- Holds the shaft seal where a robot's forearm turns in its elbow. The forearm has its own bearing, so this piece carries no load but the seal's.
- Datum: the elbow's front face, on the turning axis; z forward.
- Elbow: bore 95.5 H7; twelve M4 threads on a 104 mm circle, the first at 15°. Screw heads inside the bore reach to z −12.
- Seal: 75 × 90 × 8 mm.
- Forearm: 75 mm across up to z 27, then 80 mm. It turns ±180°.
- The elbow's face is 131 mm across.
- A mark on the front must show the zero position to a 4 mm gauge blade, which also drops into the forearm's own notch. At zero, that notch lies at 90°, from z 31 to 43.
- Spatter and grinding dust outside, grease inside. 300 a year.

A lip seal wears quickly if it runs off centre. The seal's 90 mm seat and the spigot that centres the collar in the elbow are therefore turned in one chucking. The spigot is 95.46 mm across and 4 long, well clear of the screw heads behind it.

The seal goes in from behind against a 3 mm lip. The lip's 82 mm bore leaves only 1 mm round the forearm, so spatter hardly reaches the rubber.

With no load to carry, aluminium is enough and keeps the forearm end light. It is turned from thick tube, which saves boring out the middle. The collar is 116 mm across and, without its spigot, 29 long. Twelve 4.5 mm holes run through it, with about 4 mm of metal on either side. A 4 mm slot in the front face, 1.5 deep, is the zero mark.

CAD program (build123d, mm):

```python
"""Collar."""

import math
from functools import cache
from typing import NamedTuple
from build123d import *

ELBOW_OFFSET = 140
STOCK = 3
LEAD = 0.5  # lead-in chamfer of seats and spigots
PLAY = 0.04  # a spigot is this much under its H7 bore
PITCH = {3: 0.5, 4: 0.7, 5: 0.8, 6: 1, 8: 1.25, 10: 1.5, 14: 2, 16: 2}
CLEAR = {3: 3.4, 4: 4.5, 5: 5.5, 6: 6.6, 8: 9, 10: 11, 14: 15.5, 16: 18}
DRILL_POINT = 140
GROOVE_WIDTH = 2.5
NOTCH = 4


def at(x, y, z, way="+Z"):
    """A place whose z axis points the given way."""
    z_dir = [(way[0] == "+") * 2 - 1 if way[1] == axis else 0 for axis in "XYZ"]
    return Plane((x, y, z), (0, z_dir[0], 0) if way[1] == "X" else (1, 0, 0), z_dir).location


def lift(z):
    return Pos(0, 0, z)


def polar(radius, angle):
    return radius * math.cos(math.radians(angle)), radius * math.sin(math.radians(angle))


def ring(pcd, count, start=0):
    return tuple(polar(pcd / 2, start + 360 * k / count) for k in range(count))


def corners(x, y):
    return (x, y), (-x, y), (-x, -y), (x, -y)


class Holes(NamedTuple):
    """A pattern of holes in a face. kind: drill, flat, tap, ream, bore or groove. A tapped hole's depth is that of its thread."""
    face: Location
    points: tuple
    d: float
    depth: float
    kind: str = "drill"
    through: bool = False
    fine: float = 0  # pitch of a fine thread

    @property
    def pitch(self):
        return self.fine or PITCH[self.d]

    @property
    def core(self):
        """The drill that makes the hole."""
        return round(self.d - self.pitch + 0.01, 1) if self.kind == "tap" else self.d

    @property
    def drilled(self):
        return self.depth + 3 * self.pitch if self.kind == "tap" and not self.through else self.depth

    def places(self, above=0):
        return [self.face * Pos(x, y, above) for x, y in self.points]


def clearance(face, points, screw, depth):
    return Holes(face, points, CLEAR[screw], depth, through=True)


def tapped(face, points, screw, depth, through=False, fine=0):
    return Holes(face, points, screw, depth, "tap", through, fine)


class Facing(NamedTuple):
    """A milled plane, x0 to x1 by y0 to y1 in the face."""
    face: Location
    x0: float
    x1: float
    y0: float
    y1: float
    stock: float = STOCK


class Notch(NamedTuple):
    """A zero notch: a slot in a face, from its round end along x."""
    face: Location
    length: float
    depth: float


FRONT_SEAL = (75, 90, 8)
NOSE_END = 278
COLLAR, COLLAR_LENGTH, COLLAR_SPIGOT, COLLAR_PCD, COLLAR_LIP = 116, 29, 95.5, 104, 3  # it carries only the lip seal
TUBE_ROOT = 80
COLLAR_FRAME = at(NOSE_END, 0, ELBOW_OFFSET, "+X")
HOUSING_COLLAR_HOLES = tapped(COLLAR_FRAME, ring(COLLAR_PCD, 12, 15), 4, 13)
COLLAR_ZERO = Notch(Pos(0, FRONT_SEAL[1] / 2 + 1, COLLAR_LENGTH) * Rot(0, 0, -90), 2 * NOTCH, 1.5)
COLLAR_HOLES = clearance(lift(COLLAR_LENGTH), HOUSING_COLLAR_HOLES.points, 4, COLLAR_LENGTH)


def outline(points, radius=0):
    """A polygon; a point's third number is its own corner radius."""
    area = sum(a[0] * b[1] - a[1] * b[0] for a, b in zip(points, (*points[1:], points[0])))
    with BuildSketch() as shape:
        Polygon(*[p[:2] for p in points[::1 if area > 0 else -1]], align=None)
        for p in points:
            if r := p[2] if len(p) > 2 else radius:
                fillet(shape.vertices().sort_by_distance((*p[:2], 0))[0], r)
    return shape.face()


def rounded(width, height, radius, x=0, y=0):
    return outline([(x + u, y + v) for u, v in corners(width / 2, height / 2)], radius)


def slot(start, end, width):
    with BuildSketch() as shape:
        SlotCenterPoint((Vector(start) + Vector(end)) / 2, end, width)
    return shape.face()


@cache
def turned(*profile):
    """A (radius, z) profile revolved about z."""
    with BuildPart() as body:
        revolve(Plane.XZ * outline(profile), Axis.Z)
    return body.part


def prism(shape, start, end, edge=0):
    """A shape from one height to another, with both rims rounded."""
    with BuildPart() as body:
        extrude(lift(start) * shape, end - start, dir=(0, 0, 1))
        if edge:
            fillet([e for k in (0, -1) for e in body.edges().group_by(Axis.Z)[k]], edge)
    return body.part


def put(body, *places, mode=Mode.ADD):
    with Locations(*(places or [Location()])):
        add(body, mode=mode)


def cut(body, *places):
    put(body, *places, mode=Mode.SUBTRACT)


def hole_body(h):
    r, start = h.d / 2, 1 if h.through else 0
    if h.kind == "groove":
        return turned((r - GROOVE_WIDTH / 2, 0), (r - GROOVE_WIDTH / 2, -h.depth), (r + GROOVE_WIDTH / 2, -h.depth), (r + GROOVE_WIDTH / 2, 0))
    mouth = ((0, 0), (r + LEAD, 0), (r, -LEAD)) if h.kind == "bore" else ((0, start), (r, start))
    if h.through or h.kind in ("flat", "bore"):
        return turned(*mouth, (r, -h.depth - start), (0, -h.depth - start))
    core = h.core / 2 if h.kind != "ream" else r - 0.1
    end = h.drilled + (h.kind == "ream")
    step = ((r, -h.depth), (core, -h.depth)) if core < r else ()
    return turned(*mouth, *step, (core, -end), (0, -end - core / math.tan(math.radians(DRILL_POINT / 2))))


def machine(*features):
    """Cuts facings, notches and hole patterns from the part that is being built."""
    for f in features:
        if isinstance(f, Facing):
            cut(prism(rounded(f.x1 - f.x0, f.y1 - f.y0, 0, (f.x0 + f.x1) / 2, (f.y0 + f.y1) / 2), 0, f.stock + 0.5), f.face)
        elif isinstance(f, Notch):
            cut(prism(slot((0, 0), (f.length, 0), NOTCH), -f.depth, 1), f.face)
        else:
            cut(hole_body(f), *f.places())


r, spigot, end, seat = COLLAR / 2, (COLLAR_SPIGOT - PLAY) / 2, COLLAR_LENGTH, FRONT_SEAL[1] / 2
floor, way = end - COLLAR_LIP, seat + LEAD
with BuildPart() as collar:
    add(turned((way, -4), (spigot - LEAD, -4), (spigot, LEAD - 4), (spigot, 0), (r - LEAD, 0), (r, LEAD), (r, end - 2), (r - 2, end), (TUBE_ROOT / 2 + 1, end),
               (TUBE_ROOT / 2 + 1, floor), (seat, floor), (seat, floor - FRONT_SEAL[2] - 1), (way, floor - FRONT_SEAL[2] - 3)))
    machine(COLLAR_HOLES, COLLAR_ZERO)

result = collar.part
```
